After each operation of a breaker, springs swing its two latches back until they meet a common stop. It sets where both wait, 0.45 mm behind their catches, so it must not shift or stay bent.

- It spans the 100 mm between two steel plates. Each is 6 mm thick and has a 6 mm hole for it.
- The latches are 8 mm thick. Their middles lie 56.5 and 72.7 mm from the left plate's inner face, and they touch the stop from opposite sides.
- The second latch lands with 0.05 J.
- The right plate is fitted after the stop has been put into the left one. Nothing there may need tightening later.
- 10,000 operations, indoors, -15 to +40 °C; 1,200 breakers a year with one stop each.

A plain round rod meets both latches, whichever side they come from. It is 8 mm thick between the plates, with ends of 5.95 mm in their holes. The shoulders have 0.1 mm of play at each plate, so the closed plates keep the rod in and no screw can work loose.

The latch's blow decides thickness and steel. Struck 72.7 mm along its 100 mm span, the rod gives way by 1 mm for each 3,150 N. It takes up 0.05 J at √(2 x 50 x 3,150) = 560 N, with a bend of about 0.18 mm. The bending moment is 560 x 72.7 x 27.3 / 100 = 11 N m, or about 220 MPa on 8 mm.

42CrMo4, bought as bright bar already hardened and tempered, stays well elastic at that, so the rest position holds. The bar's outside stays as it is, and only the ends are turned, close to the collet. The rod is phosphated.

The model, in CadQuery:

```python
"""Latch stop. Shut in between the plates.

z runs along the rod, from the left plate to the right; the left plate's inner face is at z = -35.
"""

import cadquery as cq

RUN = 0.05
MID_X = 15  # the middle between the plates, along z
PLATE_T = 6
BAY = 100
BAY_L, BAY_R = MID_X - BAY / 2, MID_X + BAY / 2
OUT_L, OUT_R = BAY_L - PLATE_T, BAY_R + PLATE_T
STOP_D = 8

rod = (
    cq.Workplane("XY", origin=(0, 0, OUT_L))
    .circle((6 - RUN) / 2)
    .extrude(OUT_R - OUT_L)
    .faces("<Z or >Z")
    .edges()
    .chamfer(0.3)
)
stop = (
    cq.Workplane("XY", origin=(0, 0, BAY_L + 0.1))
    .circle(STOP_D / 2)
    .extrude(BAY - 0.2)
)

result = rod.union(stop)
```
